A servo motor's stator has twelve teeth with a coil on each. This part insulates one end of a tooth and guides the wire round it. Datum: the tooth's end face and the motor's axis.

- Tooth: 9 mm wide, with the winding space from 34.8 to 52 mm radius; teeth stand 30° apart.
- Slot liners, 0.25 mm thick, lie on both flanks, fold away from the tooth at both ends of the winding space with an outside radius of 0.55 mm, and stand 3 mm out of the end face.
- Coil: 34 turns of wire, 1.6 mm over its enamel, building 6 mm thick at the outside and 4 mm at the inside.
- Room: 32 to 57 mm radius; 12 mm high inside 36 mm radius, 16 mm beyond.
- The winding holds the part down. Class F, 155 °C.
- 72,000 a year.

At 72,000 a year and 155 °C this is a moulding in PPS with 40% glass.

A saddle 8.9 mm wide sits on the tooth between the two liners. It is 5.45 mm high: the wire first clears the 3 mm cuffs, then bends over a 2.2 mm radius. A hollow underneath, open to the tooth, keeps the thick saddle from sinking as it cools.

Two cheeks, 1.5 mm thick, hold the layers. The outer one is 12.5 mm high, about 1 mm above the coil, and the inner one is 10 mm, about 0.6 mm above it. They are 26.5 and 16.5 mm wide, so that neighbours on a 30° pitch stay more than 1 mm apart. The cheeks' inner faces stand 0.05 mm outside the winding space, so they don't pinch the liners.

The face on the tooth is flat and serves as the mould's parting face. Inside corners are rounded 0.75 mm.

CAD program (FreeCAD, mm):

```python
"""Bobbin. Half a bobbin: it sits on the end of a tooth that lies along x, between the cuffs of two liners."""

import math
import FreeCAD as App
import Part
from FreeCAD import Vector

DRAFT, CORE_DRAFT = 1, 2
TOOTH_W = 9
TOOTH_FROM = 34.8
TOOTH_TO = 52
LINER_T = 0.25
LINER_CUFF = 3
SADDLE_R, BOBBIN_PLAY = 2.2, 0.05
SADDLE_H = LINER_CUFF + SADDLE_R + LINER_T
CHEEK_T, INNER_CHEEK, OUTER_CHEEK = 1.5, (16.5, 10), (26.5, 12.5)  # width, height
BOBBIN_R = CHEEK_T / 2  # inside corners; the liners' folds and the wire's round clear them


def taper(length, angle=DRAFT):
    return length * math.tan(math.radians(angle))


def rounded_rectangle(x, z, length, width, radius):
    """A wire around (x, 0) at height z."""
    a, b = length / 2 - radius, width / 2 - radius
    corners = [(a, b, 0), (-a, b, 90), (-a, -b, 180), (a, -b, 270)]
    arcs = [Part.makeCircle(radius, Vector(x + dx, dy, z), Vector(0, 0, 1), start, start + 90)
            for dx, dy, start in corners]
    edges = []
    for arc, following in zip(arcs, arcs[1:] + arcs[:1]):
        edges += [arc, Part.makeLine(arc.Vertexes[-1].Point, following.Vertexes[0].Point)]
    return Part.Wire(edges)


def tapered_block(x, length, width, radius, height, angle):
    """A rounded block on z = 0 that narrows upwards."""
    inset = taper(height, angle)
    bottom = rounded_rectangle(x, 0, length, width, radius)
    top = rounded_rectangle(x, height, length - 2 * inset, width - 2 * inset, radius - inset)
    return Part.makeLoft([bottom, top], True, True)


SADDLE_W = TOOTH_W - 2 * BOBBIN_PLAY
CHEEK_X = (TOOTH_FROM - BOBBIN_PLAY - CHEEK_T / 2, TOOTH_TO + BOBBIN_PLAY + CHEEK_T / 2)


def bobbin_core():
    """The hollow under the saddle, open to the tooth."""
    inner, outer = CHEEK_X
    height = SADDLE_H - CHEEK_T - 0.5
    core = tapered_block((inner + outer) / 2, outer - inner - 2 * CHEEK_T, SADDLE_W - 2 * CHEEK_T - 0.6, 1,
                         height, CORE_DRAFT)
    return core.makeFillet(BOBBIN_R, [e for e in core.Edges if e.CenterOfMass.z > height - 0.01])


(inner, outer), half = CHEEK_X, SADDLE_W / 2
top = half - taper(SADDLE_H)
corners = [(-half, 0), (half, 0), (top, SADDLE_H), (-top, SADDLE_H)]
profile = Part.makePolygon([Vector(inner, y, z) for y, z in corners + corners[:1]])
bobbin = Part.Face(profile).extrude(Vector(outer - inner, 0, 0))

# the two long edges on top of the saddle
bobbin = bobbin.makeFillet(SADDLE_R, [e for e in bobbin.Edges
                                      if e.CenterOfMass.z > SADDLE_H - 0.01 and e.Length > SADDLE_W])

for x, (width, height) in zip(CHEEK_X, (INNER_CHEEK, OUTER_CHEEK)):
    cheek = tapered_block(x, CHEEK_T, width, 0.5, height, DRAFT / 2)
    bobbin = bobbin.fuse(cheek).removeSplitter()
    # where the saddle meets the cheek
    seam = [e for e in bobbin.Edges
            if abs(e.CenterOfMass.x - x) < CHEEK_T
            and abs(e.CenterOfMass.y) < half
            and 0.01 < e.CenterOfMass.z < SADDLE_H + 0.01]
    bobbin = bobbin.makeFillet(BOBBIN_R, seam)

result = bobbin.cut(bobbin_core()).removeSplitter()
Part.show(result)
```
